When a prosthetic knee reaches straight, the flat nose of its head lands on this pad, which must stop it quietly at every step. Counting from the knee axis, the pad's seat lies 11 mm up, on the floor of a pocket sunk 2 mm into an aluminium bridge, where it is glued with 0.1 mm of play all round, and the nose's face stops 15 mm up; that face is 38 mm wide and flat from 25 to 46 mm ahead of the axis, over a bridge 50 mm wide that ends 50 mm ahead with 18 mm corner radii. Toe-off loads the knee with 107 N m in that direction, rain and sweat reach the place, and the yearly need is 1,500.

Force falls as the pad moves forward, so I set its front edge at the nose's tip, 46 mm out. With 16 mm of depth its centre is at 38 mm, and 107 N m becomes 2.8 kN.

Seat and nose fix the thickness at 4 mm. A width of 34 mm stays inside the nose's 38 mm, so the face covers the pad fully. The area, less the 5 mm corner radii, is about 522 mm², which gives 5.4 MPa. A hard TPU, Shore 65 D, carries that and still takes the click out of the stop; metal on metal would knock, and soft rubber would let the knee sink past straight. The TPU must be a polyether grade, as rain and sweat slowly break down a polyester one.

It is injection moulded, with 1 degree of draft on its edge. The round corners also suit a pocket cut with an end mill.

The model, in CadQuery:

```python
"""Extension pad. y counts forward from the knee axis, and z up from the pad's seat, 11 mm above that axis."""

import cadquery as cq

DRAFT = 1
PAD, PAD_Y, PAD_CORNER = (34, 16, 4), 38, 5


def pad_plan(play=0.0):
    """The extension pad, or its pocket, from above."""
    return (
        cq.Sketch()
        .push([(0, PAD_Y)])
        .rect(PAD[0] + 2 * play, PAD[1] + 2 * play)
        .reset()
        .vertices()
        .fillet(PAD_CORNER + play)
        .reset()
    )


# Shore 65 D. With the wearer on the ball of the foot it takes 2.8 kN, which is 5.4 MPa, and 9.1 MPa at the proof load, 1.68 times the wearer's weight
pad = cq.Workplane("XY").placeSketch(pad_plan()).extrude(PAD[2], taper=DRAFT)

result = pad
```
